This plate fixes a wafer stage to a microscope carrier 140 mm wide. Measure from the optical axis (x right, y rear) and the carrier's top. Carrier screws enter up to 12 mm from below: M6 on 107 × 127 mm or M5 on 130 × 88 mm, centred. Other microscopes take M5 on 68 × 108 or 94 × 137 mm, centred, at x ±41, y −22, and at x ±24, y −38.5 and −77.

Hold the inner rails of two 200 mm crossed-roller ways, undersides at 8 mm, inner edges at x −74 and 73.5, rollers at x −83 and 82.5, M3 screws every 25 mm at x −77.5 and 77, from y −87.5 to 87.5. Their outer rails slide ±78 mm under a plate at 14 mm, whose side bars start at x ±92.

A 24 mm wide nut tab, centred at y −26.8, enters from the left to x −80.5, its top at 2.5 mm. It has two M3 screws, 18 mm apart at x −86, and pushes up to 340 N along y. A sensor's vane bar hangs from two M3 screws at x 83, y ±92.5.

Clean room, 18 to 28 °C. 100 a year.

The plate has to bolt down from below, guide Y and take 340 N at one edge. I mill it from stretched 6061-T6 plate, 13 mm thick. A carrier screw entering 12 mm then ends 1 mm below the top face. The width of 182 mm leaves 1 mm to each side bar.

The way seats are 5 mm deep, with shoulders that line up the inner rails. Outside the rollers the floor drops another 0.5 mm, so the sliding rails never touch it. The seats are cut last, after the plate has relaxed, so that they stay flat.

The nut tab fits a pocket 24.1 mm wide and 2.5 mm deep in the underside. Its walls back up the two screws against the thrust: 340 / (7.5 × 2.5) = 18 MPa. All the carrier patterns are tapped right through. There is a 78 mm opening with a small lobe in the middle, and two thinner ears at the front.

The model, in build123d:

```python
"""Base plate."""

from build123d import *

def grid(xs, ys):
    return [(x, y) for x in xs for y in ys]


def both(size, middle=0):
    return (middle - size, middle + size)


def row(count, pitch, middle=0):
    return [middle + (k - (count - 1) / 2) * pitch for k in range(count)]


def frame(x0, x1, y0, y1, radius=0):
    return [(x0, y0, radius), (x1, y0, radius), (x1, y1, radius), (x0, y1, radius)]


def shifted(points, x, y):
    return [(u + x, v + y) for u, v in points]


def beside(ways, reach):
    """A strip along each of a pair of ways, from its rollers outward, or inward if reach is negative."""
    return [sorted((way, way + side * reach)) for way, side in zip(ways, (-1, 1))]


PITCH = {1.6: 0.35, 2: 0.4, 2.5: 0.45, 3: 0.5, 4: 0.7, 5: 0.8, 6: 1, 12: 1, 16: 1, 35: 1}
BASE_Z = 29
BASE_T = 13
MID_T = 9
GAP = 1
MID_Z = BASE_Z + BASE_T + GAP
LEFT = -155
RIGHT = 150
TRAVEL = 78
WAY_W = 18
WAY_RELIEF = 0.5
WAY_HOLE = 5.5
WAY_PITCH = 25
WAY_THREAD = 6
Y_WAY_L, Y_WAY_XS, Y_WAY_SEAT = 200, (-83, 82.5), 5  # the right way stands off its bar, so its preload can be set
X_WAY_YS = (-84, 56)
Y_WAY_ROW = row(Y_WAY_L // WAY_PITCH, WAY_PITCH)
Y_INNER_SCREWS = grid((Y_WAY_XS[0] + WAY_HOLE, Y_WAY_XS[1] - WAY_HOLE), Y_WAY_ROW)
Y_SHOULDERS = (Y_WAY_XS[0] + WAY_W / 2, Y_WAY_XS[1] - WAY_W / 2)
Y_OUTER_RELIEFS, X_OUTER_RELIEFS = (beside(ways, WAY_W / 2 + GAP) for ways in (Y_WAY_XS, X_WAY_YS))  # each plate clears the other's rail
BAR_T = 10
SEAT = -12
DRIVE_BACK = 32
X_DRIVE_AT, Y_DRIVE_AT = (152, 123, MID_Z + MID_T - SEAT), (-133.5, -167, MID_Z - BAR_T + SEAT)
DRIVES = [Location(X_DRIVE_AT), Plane(Y_DRIVE_AT, x_dir=(0, -1, 0), z_dir=(0, 0, -1)).location]
BEARING_W = 5
BLOCK_L = 45
CAP_T = 5
SEAT_DEEP = 2 * BEARING_W - 0.2  # a depth in the Y screw's bearing block; here it only helps to place the nut tab
CAP_X = SEAT_DEEP - BLOCK_L - 2 * BEARING_W
STOP_X = CAP_X - CAP_T
BOSS_H = 21
TAB_L = 24
TAB_Y = (-53, -14.5)
NUT_X = STOP_X - TRAVEL - TAB_L / 2
TAB_SCREWS = grid(both(9), [-47.5])


def on_drive(axis, points):
    """Points of a drive's frame in the stage's plan."""
    return [tuple(round(v, 3) for v in (DRIVES[axis] * Pos(*p)).position)[:2] for p in points]


BASE_X, BASE_Y, EAR_X, EAR_Y = 91, 103, 52.5, -113
BASE = [(-BASE_X, EAR_Y, 0), (-EAR_X, EAR_Y, 0), (-EAR_X, -BASE_Y, 3.5), (EAR_X, -BASE_Y, 3.5), (EAR_X, EAR_Y, 0),
        (BASE_X, EAR_Y, 0), (BASE_X, BASE_Y, 3), (-BASE_X, BASE_Y, 3)]
OPENING_D, LOBE_D, LOBE_Y = 78, 28, 32.5
BASE_M5 = grid(both(34), both(54)) + grid(both(65), both(44)) + grid(both(41), [-22]) + grid(both(24), (-38.5, -77))
BASE_M5 += grid(both(47), both(68.5))
BASE_M6 = grid(both(53.5), both(63.5))
BASE_DIMPLES, BASE_SPARES = grid(both(75.5), both(88)), grid([-85], (18, 36))
X_TAB_SCREWS, Y_TAB_SCREWS = (on_drive(axis, shifted(TAB_SCREWS, NUT_X, 0)) for axis in (0, 1))
TAB_SEAT = TAB_L + 0.1  # the pocket's walls key the tab against the screw's thrust
Y_TAB_POCKET = frame(-BASE_X - 8, Y_DRIVE_AT[0] - TAB_Y[0] + 0.5, *both(TAB_SEAT / 2, Y_DRIVE_AT[1] - NUT_X), 3.5)
Y_TAB_DEEP = Y_DRIVE_AT[2] + BOSS_H / 2 - BASE_Z
MID_REAR = X_DRIVE_AT[1] + DRIVE_BACK
VANE_X = 83
VANE_BAR_SCREWS = grid([0], both(92.5))


def facing(way, level, points):
    """Places on the face that looks along way ("+x" to "-z"); the points give the other two axes."""
    k, sign = "xyz".index(way[1]), int(way[0] + "1")
    return [Plane((*p[:k], level, *p[k:2]), z_dir=[sign * (n == k) for n in range(3)]).location for p in points]


def rounded(corners):
    """A face from its corners: x, y, radius."""
    with BuildSketch() as face:
        Polygon(*[c[:2] for c in corners], align=None)
        for x, y, radius in corners:
            if radius:
                fillet(face.vertices().sort_by_distance((x, y, 0))[0], radius)
    return face.sketch


DOWN = (Align.CENTER, Align.CENTER, Align.MAX)


def sunk(d, depth):
    Cylinder(d / 2, depth, align=DOWN, mode=Mode.SUBTRACT)


def tapped(d, depth):
    """A blind thread and its tap drill."""
    sunk(d, depth)
    sunk(d - PITCH[d], depth + 1.6 * PITCH[d])


def channels(level, deep, xs=((LEFT, RIGHT),), ys=((EAR_Y, MID_REAR),)):
    """Straight cuts right across a plate."""
    with BuildSketch() as strips:
        add([rounded(frame(*x, *y)) for x, y in grid(xs, ys)])
    extrude(Pos(0, 0, level) * strips.sketch, deep, mode=Mode.SUBTRACT)


with BuildPart() as plate:
    extrude(rounded(BASE), BASE_T)
    with BuildSketch():
        Circle(OPENING_D / 2)
        with Locations((0, LOBE_Y)):
            Circle(LOBE_D / 2)
    extrude(amount=BASE_T, mode=Mode.SUBTRACT)
    channels(BASE_T, -Y_WAY_SEAT, xs=beside(Y_SHOULDERS, WAY_W))  # seats of the inner Y rails
    channels(BASE_T, -Y_WAY_SEAT - WAY_RELIEF, xs=Y_OUTER_RELIEFS)
    channels(BASE_T, -Y_WAY_SEAT - WAY_RELIEF, ys=[(EAR_Y, -BASE_Y)])
    extrude(rounded(Y_TAB_POCKET), Y_TAB_DEEP, mode=Mode.SUBTRACT)
    with Locations(facing("+z", BASE_T - Y_WAY_SEAT, Y_INNER_SCREWS)):
        tapped(3, WAY_THREAD)
    for d, points in {6: BASE_M6, 5: BASE_M5, 3: Y_TAB_SCREWS + BASE_SPARES + shifted(VANE_BAR_SCREWS, VANE_X, 0)}.items():
        with Locations(points):
            Hole(d / 2)
    with Locations(facing("-z", 0, BASE_DIMPLES)):
        sunk(9, 3)

result = plate.part
```
